- Rear half of a small drone camera's housing, which the user tilts by hand from level to straight down.
- Datum: centre of the tilt axis; x along it, y rearward, z up, mm.
- Front half: meets it at y 0, with holes 1.3 across and 1.8 deep at x ±7.4, z 3.6.
- Fixed yoke: axles 4.0 across reach in from x ±12 to ±9.8. Rubber rings, 4 bore and 1 thick, lie against its ears at x ±12 and must be squeezed to 0.8.
- The yoke's bridge is at z 8.5. Below it a neck, 3 wide, fills y 0 to 2.5; use it as the end stop for straight down.
- Camera module: base 8 x 8, from y -1 to 2. It must sit square, or the horizon tilts. Its flat cable, 12.5 x 0.3, leaves rearward at z -4.7.
- Moving mass 2.5 g; friction about 30 mN·m.
- 300,000 a year.

Splitting the housing through its tilt axis lets the two halves close round the fixed axles, so nothing has to spring over them. This half is an ABS moulding with a 1 mm wall, 7.1 mm in radius at the middle and 5.3 mm at the ends, which turns freely under the bridge.

Each end has half of a 4.2 mm bore and a recess whose floor is at x 11.2. That leaves 0.8 mm to the yoke's ear and squeezes the ring as asked. The ring's friction holds the tilt.

Two ribs 8.06 mm apart hold the module's base square. Shoulders on them keep it from moving back.

A small rib reaches out to y 8.2, past the barrel's skin. At 90° it has turned up behind the neck and stops there. The cable leaves by a slot 13.3 mm wide, 0.4 mm clear on each side. Pins of 1.2 mm align the halves for cementing.

CAD program (build123d, mm):

```python
"""Camera back."""

import functools
import math
from build123d import *

WALL = 1.0
DRAFT = 1.0
RIB_DRAFT = 0.6
PLAY = 0.2  # running fits, on the diameter
FAR = 120  # beyond any piece
SQUEEZED = 0.8
BARREL_X, BARREL_R, BARREL_END_R = 11.8, 7.1, 5.3
EAR_X, AXLE_D, BRIDGE_Z, NECK = (12, 14.3), 4, 8.5, (3, 2.5)
MODULE_BASE = (4, -1, 2)  # the module's square board: half width, front and rear in y
FLAT_CABLE, CABLE_Z = (12.5, 0.3), -4.7  # tail of 24 ways at 0.5 pitch; its slot below the tilt axis
BARREL_PINS = [(-7.4, 3.6), (7.4, 3.6)]


def slope(angle):
    return math.tan(math.radians(angle))


def shifted(points, by, closed=True):
    """A polyline moved to its left; an anticlockwise outline shrinks."""
    n, moved = len(points), []
    for k, point in enumerate(points):
        sides = [(points[i % n], points[(i + 1) % n]) for i in (k - 1, k) if closed or 0 <= i < n - 1]
        normals = [Vector(a[1] - b[1], b[0] - a[0]).normalized() for a, b in sides]
        step = (normals[0] + normals[-1]) * by / (1 + normals[0].dot(normals[-1]))
        moved.append((point[0] + step.X, point[1] + step.Y))
    return moved


def outline(points, radius=0, inset=0):
    """A polygon with rounded corners (one radius, or one for each corner), inset all round."""
    radii = list(radius) if isinstance(radius, (list, tuple)) else [radius] * len(points)
    if sum(a[0] * b[1] - b[0] * a[1] for a, b in zip(points, [*points[1:], points[0]])) < 0:
        points, radii = points[::-1], radii[::-1]
    corners = shifted(points, inset)
    with BuildSketch() as sketch:
        Polygon(*corners, align=None)
        for k, r in enumerate(radii):
            a, b, c = (Vector(corners[(k + i) % len(corners)]) for i in (-1, 0, 1))
            if r:
                fillet(sketch.vertices().sort_by_distance(b)[0], r - math.copysign(1, (b - a).cross(c - b).Z) * inset)
    return sketch.face()


def tapered(points, z0, z1, radius=0, draft=DRAFT, inset=0, at=None):
    """A prism from z0 to z1 that narrows toward z1; it has the outline's size at z0, or at the height given."""
    at, way = z0 if at is None else at, math.copysign(1, z1 - z0)
    ends = [Pos(0, 0, z) * outline(points, radius, inset + (z - at) * way * slope(draft)) for z in (z0, z1)]
    return Solid.make_loft([end.outer_wire() for end in ends], ruled=True)


def corners(x0, x1, y0, y1):
    return [(x0, y0), (x1, y0), (x1, y1), (x0, y1)]


def rib(x0, x1, y0, y1, root, tip, radius=0, draft=RIB_DRAFT):
    """A drafted block that has these sizes at its tip."""
    return tapered(corners(x0, x1, y0, y1), root, tip, radius, draft, at=tip)


def peg(at, d, root, tip, draft=RIB_DRAFT):
    """A drafted boss, or the pin of a hole, of diameter d at its tip."""
    plane = Plane((*at, root), x_dir=(1, 0, 0), z_dir=(0, 0, tip - root))
    if not draft:
        return Solid.make_cylinder(d / 2, abs(tip - root), plane)
    return Solid.make_cone(d / 2 + abs(tip - root) * slope(draft), d / 2, abs(tip - root), plane)


def both(*shapes):
    """Each shape and its mirror image on the other side of the body."""
    return [twin for shape in shapes for twin in (shape, shape.mirror(Plane.YZ))]


def slab(profile, plane, radius=0):
    """A profile drawn right through, square to its plane."""
    return Solid.extrude(plane.offset(-FAR) * outline(profile, radius), plane.z_dir * 2 * FAR)


CABLE_WAY = FLAT_CABLE[0] / 2 + 0.4  # half the width of its slots
ALONG_Y = Plane(origin=(0, 0, 0), x_dir=(1, 0, 0), z_dir=(0, -1, 0))  # its x and y are the body's x and z; its z is -y


def turned(profile):
    with BuildPart() as part:
        with BuildSketch(Plane.XZ):
            Polygon(*profile, align=None)
        revolve(axis=Axis.Z)
    return part.part


@functools.cache
def barrel(wall=0):
    x = BARREL_X - (wall + 0.6) * bool(wall)
    with BuildPart() as part:
        with BuildSketch():
            with BuildLine():
                ThreePointArc((-x, BARREL_END_R - wall + 0.45 * wall), (0, BARREL_R - wall), (x, BARREL_END_R - wall + 0.45 * wall))
                Polyline((x, BARREL_END_R - wall + 0.45 * wall), (x + 0.1, 0), (-x - 0.1, 0), (-x, BARREL_END_R - wall + 0.45 * wall))
            make_face()
        revolve(axis=Axis.X)
    return part.part.rotate(Axis.X, 90)


def axle_seats():
    # Bore and friction ring's recess at each end of the barrel
    floor = EAR_X[0] - SQUEEZED
    return both(Plane.YZ * peg((0, 0), AXLE_D + PLAY, 9.5, 13, 0), Plane.YZ * turned([(0, floor + 0.03), (3.3, floor - 0.02), (3.3, 13), (0, 13)]))


def barrel_half(side):
    return Pos(0, side * 20, 0) * Solid.make_box(40, 40, 40, Plane((-20, -20, -20)))


def pin_bosses(side):
    return [ALONG_Y * peg(at, 3, -side * 7, 0, DRAFT) & barrel(WALL / 2) for at in BARREL_PINS]


def cable_slot():
    return ALONG_Y * rib(-CABLE_WAY, CABLE_WAY, -BARREL_R - 1, CABLE_Z + 0.55, -8, -2.6, 0.4)


def module_ribs():
    """Two ribs square the module's board, and with it the horizon; their shoulders keep it on its seat."""
    half, front, rear = MODULE_BASE
    side = ALONG_Y * rib(half + 0.03, half + 1.3, 0.7 - half, half - 0.7, -7, -front)
    lead_in = slab([(half - 0.5, front + 1.5), (half - 0.5, front - 0.5), (half + 0.5, front - 0.5)], Plane.XY)
    shoulder = ALONG_Y * rib(half - 1.4, half + 0.4, -WALL / 2, WALL / 2, -7, -rear - 0.02)
    return both((side - lead_in + shoulder) & barrel(WALL / 2))


with BuildPart() as back:
    add(barrel())
    add(ALONG_Y * rib(-NECK[0] / 2, NECK[0] / 2, -NECK[1] - 1.4, -NECK[1] - 0.05, -3, -BRIDGE_Z + 0.3))  # stop at straight down
    add(barrel(WALL), mode=Mode.SUBTRACT)
    add(barrel_half(1), mode=Mode.INTERSECT)
    add([*pin_bosses(1), *module_ribs(), *[ALONG_Y * peg(at, 1.2, 0, 1.4, 0) for at in BARREL_PINS]])
    add([*axle_seats(), cable_slot()], mode=Mode.SUBTRACT)

result = back.part
```
